Inside a thin gear cup of Ø80 bore, this part clamps the cup's floor to the output and carries one side of a ball thrust bearing. Distances run rearward from the floor. Twelve M5 screws on Ø47, with heads of Ø8.5 × 5 and 9.5 kN each, pull on it; the floor may be pressed only within Ø55, as it must bend outside that. A Ø26 hole through floor and output, 5.5 mm deep, centres it. Sixty loose 3 mm balls on Ø62.5 run against a Ø66 disc whose front face is at 11 mm; the disc floats 0.5 mm sideways and brings 200 N. The disc's Ø58.5 hub reaches forward to 9 mm, and a Ø19 shaft to 5.5 mm. A plate closes the bearing at 16 mm, with sixteen M2.5 screws on Ø72. Quantity: 600 a year, running in grease.

Clamping wants a tough part and the balls want a hard track. Case-hardening steel 16MnCr5 gives both: it is turned, drilled and tapped soft, then the raceway is hardened and ground, together with spigot, clamping face and rim.

The part touches the cup only within Ø55. From there a cone opens to Ø77, clear of the diaphragm, which can bend freely. At Ø77 it stands 1.5 mm clear of the unsprung cup. The screw heads sit on a 3.5 mm floor in a Ø57 hollow, and end 0.5 mm in front of the disc's hub.

The raceway has a 1.6 mm radius for balls of 1.5 mm radius. It is open towards the axis, so that a grinding wheel can reach it; there the disc's hub keeps the balls in. The Ø67 bore gives the disc its 0.5 mm of float, and leaves a 5 mm rim for the M2.5 threads.

CAD program (FreeCAD, mm):

```python
"""Cup retainer. z runs rearward, and the cup's floor, from which the brief measures, lies at z = 20.5."""

import math
import FreeCAD as App
import Part
from FreeCAD import Vector

C02, C03, C05 = [("chamfer", size) for size in (0.2, 0.3, 0.5)]
R04 = ("radius", 0.4)
SLIP = 0.02  # comes off the diameter of a centring spigot
PITCH = {2.5: 0.45, 4: 0.7, 5: 0.8, 6: 1.0}  # ISO metric coarse
CLEARANCE = {2.5: 2.9, 4: 4.5, 5: 5.5, 6: 6.6}
DRILL_POINT = 140
SPIGOT_D = 26
HUB_SCREWS = 12
HUB_SCREW_START = 0
HUB_PCD = 47
HUB_SCREW_M = 5
CUP_BASE_Z = 20.5
CUP_BOSS_D = 55
BALL_D = 3
BALL_PCD = 62.5
BALL_PLAY = 0.01
RACE_R, RACE_FLANK, RACE_SHOULDER = 1.6, 60, 1
DISC_Z = 31.5
DISC_T = 1.5
BALL_ZS = (DISC_Z - BALL_PLAY - BALL_D / 2, DISC_Z + DISC_T + BALL_PLAY + BALL_D / 2)
RACE_Z = BALL_ZS[0] - BALL_D / 2
RACE_CORNER_D = BALL_PCD + 2 * RACE_R * math.tan(math.radians(RACE_FLANK / 2))
RACE_EDGE_D = RACE_CORNER_D + 2 * RACE_SHOULDER / math.tan(math.radians(RACE_FLANK))
RETAINER_D, RETAINER_BORE, RETAINER_RIM_Z, RETAINER_NOSE_Z, RETAINER_CONE_Z = 77, 67, 36.5, 15.5, 26
HUB_SCREW_Z, HEAD_ROOM_D, SHAFT_ROOM_D, SHAFT_ROOM_Z = 24, 57, 20, 18
PLATE_SCREWS = 16
PLATE_PCD = 72
PLATE_SCREW_M = 2.5
PLATE_TAP_DEPTH = 4.8
RETAINER_OUTSIDE = [(SPIGOT_D - SLIP, RETAINER_NOSE_Z, C05), (SPIGOT_D - SLIP, CUP_BASE_Z, R04), (CUP_BOSS_D, CUP_BASE_Z),
                    (RETAINER_D, RETAINER_CONE_Z), (RETAINER_D, RETAINER_RIM_Z, C03)]
RETAINER_HOLLOW = [(0, SHAFT_ROOM_Z), (SHAFT_ROOM_D, SHAFT_ROOM_Z, R04), (SHAFT_ROOM_D, HUB_SCREW_Z, C05), (HEAD_ROOM_D, HUB_SCREW_Z, R04)]
RETAINER_RACEWAY = [(HEAD_ROOM_D, RACE_Z, C02), (RACE_CORNER_D, RACE_Z, ("radius", RACE_R)), (RACE_EDGE_D, RACE_Z + RACE_SHOULDER)]
RETAINER_MOUTH = [(RETAINER_BORE, RACE_Z + RACE_SHOULDER, R04), (RETAINER_BORE, RETAINER_RIM_Z, C03)]


def section(outside, inside):
    """The half section of a turned piece, from its outer and inner outline."""
    corners = [*outside, *reversed(inside)]
    points = [Vector(d / 2, 0, z) for d, z, *_ in corners]
    edges = []
    ends = []
    for i, corner in enumerate(corners):
        point = points[i]
        if len(corner) == 2:
            ends.append((point, point))
            continue
        kind, size = corner[2]
        before = (points[i - 1] - point).normalize()
        after = (points[(i + 1) % len(points)] - point).normalize()
        half_angle = before.getAngle(after) / 2
        setback = size if kind == "chamfer" else size / math.tan(half_angle)
        start, end = point + before * setback, point + after * setback
        if kind == "chamfer":
            edges.append(Part.LineSegment(start, end).toShape())
        else:
            middle = point + (before + after).normalize() * (size / math.sin(half_angle) - size)
            edges.append(Part.Arc(start, middle, end).toShape())
        ends.append((start, end))
    for i in range(len(ends)):
        edges.append(Part.LineSegment(ends[i - 1][1], ends[i][0]).toShape())
    return Part.Face(Part.Wire(Part.sortEdges(edges)[0]))


def spaced(count, start=0):
    return [start + 360 * k / count for k in range(count)]


def on_circle(pcd, angles):
    return [(pcd / 2 * math.cos(math.radians(a)), pcd / 2 * math.sin(math.radians(a))) for a in angles]


def drill_depth(m, tap_depth):
    """A blind tapped hole is drilled 1.6 pitches deeper than its thread."""
    return round(tap_depth + 1.6 * PITCH[m], 1)


def plain_hole(d, depth):
    """A flat-bottomed hole from z = 0 down, as a body to take away."""
    return Part.makeCylinder(d / 2, depth, Vector(0, 0, -depth))


def drilled_hole(d, depth):
    """The same with a drill's point below it."""
    tip = d / 2 / math.tan(math.radians(DRILL_POINT / 2))
    return plain_hole(d, depth).fuse(Part.makeCone(0, d / 2, tip, Vector(0, 0, -depth - tip)))


def tapped_hole(m, depth):
    return plain_hole(m, depth).fuse(drilled_hole(m - PITCH[m], drill_depth(m, depth))).removeSplitter()


def from_rear(z, places):
    return [Vector(x, y, z) for x, y in places]


HUB_SCREW_PLACES = on_circle(HUB_PCD, spaced(HUB_SCREWS, HUB_SCREW_START))
PLATE_SCREW_PLACES = on_circle(PLATE_PCD, spaced(PLATE_SCREWS))

half = section([(0, RETAINER_NOSE_Z)] + RETAINER_OUTSIDE, RETAINER_HOLLOW + RETAINER_RACEWAY + RETAINER_MOUTH)
retainer = Part.makeSolid(half.revolve(Vector(0, 0, 0), Vector(0, 0, 1), 360))

hub_hole = plain_hole(CLEARANCE[HUB_SCREW_M], HUB_SCREW_Z - CUP_BASE_Z)
retainer = retainer.cut([hub_hole.translated(place) for place in from_rear(HUB_SCREW_Z, HUB_SCREW_PLACES)])

plate_hole = tapped_hole(PLATE_SCREW_M, PLATE_TAP_DEPTH)
retainer = retainer.cut([plate_hole.translated(place) for place in from_rear(RETAINER_RIM_Z, PLATE_SCREW_PLACES)])

result = retainer
Part.show(result)
```
